Two identical bolts per charger, so 40,000 a year: one holds the car's plug, the other locks the flap. Both slide up and down in a plastic guide. Datum: the bolt's lower tip when engaged, on the centre line; y up, z outward, mm.

The guide hole is 3.3 × 6.3, the longer side along z. It runs from y 3.6 to 14.2. A wiper seal at y 11.2 grips the bolt all round, and must do so over the whole lift of 6.2. Above the guide, a driver 3.3 high enters from the rear at y 18.7 to 22 and reaches z 1. It lifts and lowers the bolt.

The bolt must not drop through the guide. An entering plug comes from the outside and has to push the bolt up by itself. A locked plug pulls outward with 750 N at y 1.5. The lower end is wet.

The pull acts 2.1 mm below the guide. A section of 3 × 6 mm gives 750 × 2.1 / (3 × 6² / 6) = 88 MPa, well under the yield of 304 stainless steel, which also stands the rain.

A flat 3 mm outline can be blanked from strip in one stroke, and everything the bolt does fits in that outline:

- A ramp on the outer side of the tip lets the plug lift it.
- The plain shank runs from 3.7 to 14.5 mm. With the bolt fully raised, the wiper sits 5.0 mm from the tip, still on the shank.
- Above that the head widens to 9 mm, which stops it on the guide.
- The rear notch is 3.6 mm high and 4.5 mm deep, and leaves 4.5 mm of steel beside it.

Corners are rounded 0.5 mm and the blanks are tumbled, because a burr would cut the seal.

The model, in FreeCAD:

```python
"""Bolt."""

import FreeCAD as App
import Part
from FreeCAD import Vector

BOLT_T, BOLT_W, BOLT_R, BOLT_RAMP, BOLT_HEAD, BOLT_NOTCH = 3, 6, 0.5, 3.7, (14.5, 25.8), (18.4, 22)  # from the tip


def bolt_outline():
    """Y and Z of a bolt's corners: a ramp toward the outside, and a notch for what drives it."""
    edge, (neck, top), (low, high) = BOLT_W / 2, BOLT_HEAD, BOLT_NOTCH
    return [(0, -edge), (low, -edge), (low, edge / 2), (high, edge / 2), (high, -edge), (top, -edge),
            (top, BOLT_W), (neck, BOLT_W), (neck, edge), (BOLT_RAMP, edge), (0, -edge / 2)]


points = [Vector(-BOLT_T / 2, y, z) for y, z in bolt_outline()]
outline = Part.Face(Part.makePolygon(points + points[:1]))
bolt = outline.extrude(Vector(BOLT_T, 0, 0))

# the corners of the outline run along X
corners = [e for e in bolt.Edges if e.BoundBox.XLength > BOLT_T / 2]
bolt = bolt.makeFillet(BOLT_R, corners)

result = bolt
Part.show(result)
```
